This part is the front cross-foot of a home leg extension machine. It keeps the bench from rocking sideways.

- It bolts against an upright flange on the front end of the bench's floor rail: 146 mm wide, 54 mm high and 6 mm thick, with two 11 mm holes for M10 bolts, level and 108 mm apart. Datum: the midpoint between the holes, 31 mm above the mat that the feet stand on.
- A moulded foot is pushed 45 mm over each end. The feet fit an outline 70 mm deep by 50 mm high and have a 6 mm sole.
- Support is needed at least 200 mm to each side of the datum. Overall width with feet: 600 mm at most.
- A 160 kg user who sits down on the seat's edge can put 1,570 N on one foot.
- Indoors, with sweat and scuffs.
- 2,000 a year.

The feet fix the outline, so this is a length of stock 70 × 50 tube in S235 with a 2 mm wall, laid flat, sawn to 480 mm and powder-coated. With its feet on it stays well inside 600 mm.

The worst case is the whole 1,570 N at one end, 186 mm outside the nearer bolt: 292 N m / 7,500 mm³ = 39 MPa. A thicker wall would only add weight.

The bolts are the real problem. They pass through the 70 mm depth, and tightening them would draw the 2 mm walls together. The two cross-holes are therefore 16.4 mm, not 11: each takes a 16 mm crush tube, welded in flush, which carries the clamping force. The holes sit at mid-height, where bending stress is lowest, and are drilled through both walls in one jig at the flange's 108 mm pitch.

The part in CadQuery (millimetres):

```python
"""Front stabiliser. Its length runs along y, and z is up. The origin is the tube's centre, 35 mm in front of the flange's face."""

import cadquery as cq

WIDE = 70
DEEP = 50
WALL = 2
CRUSH_D = 16  # a tube is welded in, flush, where a bolt would dent the frame tube
PLAY = 0.4  # of a round piece in the hole that it is welded into
FLANGE_PITCH = 108
FRONT_L = 480

bore = (
    cq.Workplane("XY")
    .box(WIDE - 2 * WALL, FRONT_L, DEEP - 2 * WALL)
    .edges("|Y")
    .fillet(WALL)
)
flange_holes = (
    cq.Workplane("YZ")
    .pushPoints([(-FLANGE_PITCH / 2, 0), (FLANGE_PITCH / 2, 0)])
    .circle((CRUSH_D + PLAY) / 2)
    .extrude(WIDE, both=True)
)

result = (
    cq.Workplane("XY")
    .box(WIDE, FRONT_L, DEEP)
    .edges("|Y")
    .fillet(2 * WALL)
    .cut(bore)
    .cut(flange_holes)
)
```
